- A second oven can stand on top of the first. Four of these parts, one near each corner of the lower oven's top, carry its feet and stop them from sliding off.
- Datum: the centre of a 14 mm round hole in the top, which is 1 mm powder-coated sheet.
- Below the sheet runs a stiffening channel. Its walls stand 14.5 mm to either side of the hole, and it leaves 21 mm of depth.
- The foot above is a ring, 21.2 mm inside and 27.6 mm outside at its rim, with a hollow 8.5 mm deep.
- Load: 350 N straight down, a quarter of a loaded oven, for years.
- The top may reach 70 °C. Spills are water and ethanol.
- It goes in from above, by hand, once the cabinet is closed.
- 6,000 a year.

At 6,000 a year a mould pays, and a moulded part can hold itself in the hole. I use PA6. Below the flange is a 13.9 mm sleeve, with a 14.6 mm bead on three tongues. Pushed through the 14 mm hole, the bead has to give by 0.3 mm on the radius before it springs out behind the sheet. The 1.3 mm between flange and bead takes the sheet and its coat.

With its bead on a closed ring with a 1.6 mm wall, the button couldn't be pushed in by hand: the bead would have to shrink by about 4% round its rim. Even at the free end of a long sleeve, such a bead would press on the hole with about 570 N all round (PA6 at 1,000 MPa). With friction of 0.3 on the 14° lead-in that is a push of 340 N, and a thumb gives about 100 N. The flange, 1.6 mm above the bead, would stiffen it further. So the bead is cut back to three tongues, each 4 mm wide and thinned from inside to 1 mm. A 1 mm slit on either side and a 1 mm gap outside, between tongue and flange, free each tongue over 4.6 mm; slits, gap and thinning all run 3 mm up from the flange's underside, and the dome over the gap is still 1.2 mm thick. The tongues bend at 2% strain and go in with less than 20 N, even when the PA6 is dry. The mould's core is drawn first, so that the tongues can bend inward as the button is stripped off. The rest of the sleeve stays closed to the flange, without a bead, and takes the sideways push.

The flange is 26.5 mm across and 2.5 mm thick. It reaches to within 1.3 mm of the channel's walls, so the load lands close to them. The foot's rim rests on the flange between radius 10.6 and 12.5 mm: 350 N on 138 mm² is 2.5 MPa, little for PA6.

A dome, 20 mm across at its base, rises 5 mm into the foot and leaves it 0.6 mm of play all round. Its rounded top guides the foot on. The middle is cored from below, with a 2.5 mm roof.

The model, in build123d:

```python
"""Stacking button."""

from build123d import *

T = 1
SNAP = T + 0.3  # room for the coated sheet behind a flange
TONGUE, SLIT, ROOT = 4, 1, 3  # width of the bead's tongues, free space round them, and their root's height over the flange's underside

with BuildPart() as room:  # for a tongue, with its slits and the gap outside
    with BuildSketch(Plane.XY.offset(ROOT)):
        Circle(6.95 + SLIT)
        with Locations((-6, 0)):
            Rectangle(6, TONGUE + 2 * SLIT, mode=Mode.INTERSECT)
    extrude(amount=-ROOT - 5)

with BuildPart() as tongue:  # 1 mm thick, with its piece of the bead
    with BuildSketch(Plane.XZ):
        Polygon((5.95, ROOT), (6.95, ROOT), (6.95, -SNAP), (7.3, -SNAP - 0.3), (6.7, -4), (5.95, -4), align=None)
    revolve(axis=Axis.Z)
    with Locations((-6, 0)):
        Box(6, TONGUE, 10, mode=Mode.INTERSECT)

with BuildPart() as button:
    with BuildSketch(Plane.XZ):
        with BuildLine():
            Polyline((10, 2.5), (12.5, 2.5), (13.2, 1.8), (13.25, 0), (6.95, 0), (6.95, -3), (6.7, -4), (5.4, -4), (5.2, 3))
            TangentArc((0, 5), (5.2, 3), tangent=(1, 0))
            Line((0, 5), (0, 7.5))
            TangentArc((0, 7.5), (10, 2.5), tangent=(1, 0))
        make_face()
    revolve(axis=Axis.Z)
    with PolarLocations(0, 3):
        add(room.part, mode=Mode.SUBTRACT)
        add(tongue.part)

result = button.part
```
